A burette's outlet tube, soft FEP of 5 mm outside diameter, needs an arm that carries it from the body to a mouth 149 mm from the glass cylinder's axis and 26 mm below the tube's horizontal run, round a bend of 21 mm radius. Measured from that axis, the body offers a bore of 16.5 to 16.7 mm between 40 and 48.5 mm, two slots 3 mm wide and 4 mm deep at the top and bottom of its end, and an M20 x 1 nut with 18.8 mm inside, a 17.5 mm lip and its end at 60 mm. At 2.5 bar the liquid pushes the tube outward with 4.9 N, flasks knock the outlet, the tip's soft cap, 4.9 mm inside, and its 1.2 mm tether need a parking place, and 3,000 are made a year. Only the parts that touch the liquid, the tube among them, are steamed at 121 °C.

The arm has to stay stiff over 100 mm of overhang and keep the tube in its socket. Polypropylene with 30% glass gives the stiffness and would bear the steam too if the arm were left on the tube, and injection moulding forms the whole shape.

A flange of 18.6 x 3 mm lies under the nut, and two 2.9 mm keys keep the mouth pointing down. The long bore widens from 6.4 mm in front to 11.8 mm at the back, so its core draws out backward. The outside grows with it, which keeps the wall between 2.3 and 3.3 mm.

A closed bend would trap its core, so the bend is open on one side. Its 5.2 mm channel still backs the tube against the 4.9 N, and the last 5 mm form a closed ring round the tube's end. The bend is 8.8 mm thick to bear knocks.

A peg of about 5 mm underneath takes the cap just as the tip does. The tether slides into a 1.5 mm slot.

CAD program (CadQuery, mm):

```python
"""Spout support."""

from math import radians, sqrt, tan
import cadquery as cq

SLOPE = 0.01  # taper of the cap's peg, per side
PORT_FLOOR = 8
SEAL_T = 1.55
NOSE = PORT_FLOOR + SEAL_T
DISCHARGE_L = 30
SPOUT_TUBE = (5, 1)
REACH, BEND_R, DROP = 149, 21, 26
SPIGOT_END = 48.5
SPIGOT_BORE = 16.4
SPOUT_KEY = (3, 4)
SPOUT_FLANGE = (9.3, 3)
SUPPORT_FROM = NOSE + DISCHARGE_L + 0.5
NUT_END = 60
CONE_END = 126
PEG_AT = 116
PEG_L = 7
CAP_TOP = -7.5
TETHER_AT = 94
TETHER_SLOT = 28


def rod(d, start, end, draft):
    """A round post or bore from start to end, which widens by the draft."""
    way = cq.Vector(*end) - cq.Vector(*start)
    return cq.Solid.makeCone(d / 2, d / 2 + way.Length * tan(radians(draft)), way.Length, cq.Vector(*start), way)


def spout_run(d, start):
    """A round bar along the spout's centre line, from start to the mouth."""
    path = (
        cq.Workplane("YZ")
        .moveTo(-start, 0)
        .lineTo(BEND_R - REACH, 0)
        .threePointArc(
            (BEND_R - REACH - BEND_R * sqrt(0.5), BEND_R * sqrt(0.5) - BEND_R),
            (-REACH, -BEND_R),
        )
        .lineTo(-REACH, -DROP)
    )
    return cq.Workplane("XZ", origin=(0, -start, 0)).circle(d / 2).sweep(path)


def support_bore():
    return rod(SPOUT_TUBE[0] + 1.4, (0, -CONE_END, 0), (0, -SUPPORT_FROM, 0), 1.8)


def tether_slot():
    """The cap's tether slides in here as the cap is parked; its flattened end stays inside and runs forward along the slot."""
    flare = 2 * 6 * tan(radians(1))  # the slot is widest at its outer end
    return (
        cq.Workplane("XY", origin=(0, -TETHER_AT, -9))
        .slot2D(TETHER_SLOT + flare, 1.5 + flare, 90)
        .extrude(6, taper=1)
    )


room, pilot, (flange, thick), (wide, deep) = SPOUT_TUBE[0] / 2 + 0.1, SPIGOT_BORE / 2, SPOUT_FLANGE, SPOUT_KEY

support = (
    cq.Workplane("XY")
    .polyline([
        (0, -SUPPORT_FROM),
        (pilot, -SUPPORT_FROM),
        (pilot + 0.08, -SPIGOT_END),
        (flange, -SPIGOT_END),
        (flange, -SPIGOT_END - thick),
        (8.6, -SPIGOT_END - thick),
        (8.6, -NUT_END),
        (5.5, -CONE_END),
        (0, -CONE_END),
    ])
    .close()
    .revolve(360, (0, 0, 0), (0, 1, 0))
    .faces(">Y").edges().fillet(0.5)
    .faces("<Y").edges().fillet(1.2)
)

# two keys
keys = cq.Workplane("XY", origin=(0, -SPIGOT_END, 0)).box(
    wide - 0.1, deep - 0.3, 2 * (flange - 0.2), centered=(True, False, True)
)
mouth = cq.Workplane("XY", origin=(0, -REACH, -DROP)).circle(9.8 / 2).extrude(4.6)
# parks the tip cap
peg = rod(SPOUT_TUBE[0] - 2 * SLOPE * PEG_L, (0, -PEG_AT, CAP_TOP - PEG_L), (0, -PEG_AT, -4), 0.6)

support = (
    support.union(keys)
    .union(spout_run(8.8, CONE_END - 2))
    .union(mouth)
    .union(peg)
    .cut(support_bore())
    .cut(tether_slot())
    .cut(spout_run(2 * room, CONE_END - 1))
)

# the bend lies open to the right
outer, inner = BEND_R + room + 0.05, BEND_R - room - 0.05
bend_opening = (
    cq.Workplane("YZ", origin=(0, BEND_R - REACH, -BEND_R))
    .moveTo(0, inner)
    .lineTo(0, outer)
    .threePointArc((-outer * sqrt(0.5), outer * sqrt(0.5)), (-outer, 0))
    .lineTo(-inner, 0)
    .threePointArc((-inner * sqrt(0.5), inner * sqrt(0.5)), (0, inner))
    .close()
    .extrude(6)
)

result = support.cut(bend_opening)
```
